Visitors look at a 200 mm wafer through this front plate of a display stand. Datum: wafer axis, and the joint face with the plate behind.

- That plate is a 325 mm disc running into a 260 mm wide neck, with a 10 mm radius in both corners where they meet. The neck ends 190 mm below the axis. The outlines must match.
- It supports this plate outside a 205 mm circle. Inside, the dies lie 0.85 mm behind the joint face.
- A 20 N thumb at the centre must not reach them.
- Four M5 x 14 plastic cheese-head screws (head 8.5 mm) sit on a 150 mm radius: top, bottom and sides. They must reach 11 mm behind the joint.
- The neck stands 12.5 mm deep in a foot slot that leaves it 4.5 mm of thickness.
- The view of the dies must be free of haze and tool marks.
- Sheet stock varies by 8% in thickness. 200 a year, without moulds.

The thumb rules out thin sheet. Supported on the 205 mm circle, 5 mm acrylic bends about 0.28 mm under 20 N, while 3 mm would bend 1.3 mm and touch the dies.

Cast sheet already has the clearest faces I can get, so nothing is cut in front of the wafer and both faces stay as cast. Only the edges are polished, with the faces masked.

All the routing is done from the front with the joint face on the table, so sheet thickness drops out of the sizes that matter. The neck's end is milled to 4.5 mm over 14.5 mm, with a 1 mm lead-in for the slot. Each screw gets a 5.5 mm hole and a 9 mm counterbore that leaves 3 mm under the head, which puts the tip 11 mm behind the joint. The outer edge has a 1 mm chamfer, kind to hands.

CAD program (build123d, mm):

```python
"""Cover. The face that meets the back plate lies on z = 0; both faces stay as cast in front of the wafer."""

from build123d import *

PLATE_D = 325
COVER_T = 5
NECK_W, NECK_BLEND = 260, 10
NECK_L = 190  # from the wafer's axis
CHAMFER = 1
CLEAR_D = 5.5
CBORE_D = 9
COVER_LEDGE = 3  # acrylic under each head
SCREW_R = 150
COVER_SCREWS = [(-SCREW_R, 0), (0, SCREW_R), (SCREW_R, 0), (0, -SCREW_R)]
SLOT_DEPTH = 12.5
COVER_TONGUE = 4.5
TONGUE_H = SLOT_DEPTH + 2  # the shoulders clear a foot of thick sheet


def plate_outline():
    """A disc about the wafer's axis that runs down into a neck."""
    with BuildSketch() as outline:
        Circle(PLATE_D / 2)
        Rectangle(NECK_W, NECK_L, align=(Align.CENTER, Align.MAX))
        fillet(outline.vertices().group_by(Axis.Y)[1], NECK_BLEND)
    return outline.sketch


def tongue_cut(thickness, side):
    """What is milled off the neck's outer face (side 1 above z = 0, -1 below): it leaves a tongue with a lead-in."""
    section = [(0, thickness - CHAMFER), (CHAMFER, thickness), (TONGUE_H, thickness), (TONGUE_H, 2 * thickness), (0, 2 * thickness)]
    with BuildPart() as cut:
        with BuildSketch(Plane.YZ):
            Polygon([(y - NECK_L, side * z) for y, z in section], align=None)
        extrude(amount=NECK_W, both=True)
    return cut.part


outline, tongue = plate_outline(), tongue_cut(COVER_TONGUE, 1)
with BuildPart() as cover:
    extrude(outline, COVER_T)
    chamfer(cover.edges().group_by(Axis.Z)[-1], CHAMFER)
    add(tongue, mode=Mode.SUBTRACT)
    with Locations([(x, y, COVER_T) for x, y in COVER_SCREWS]):
        CounterBoreHole(CLEAR_D / 2, CBORE_D / 2, COVER_T - COVER_LEDGE)

result = cover.part
```
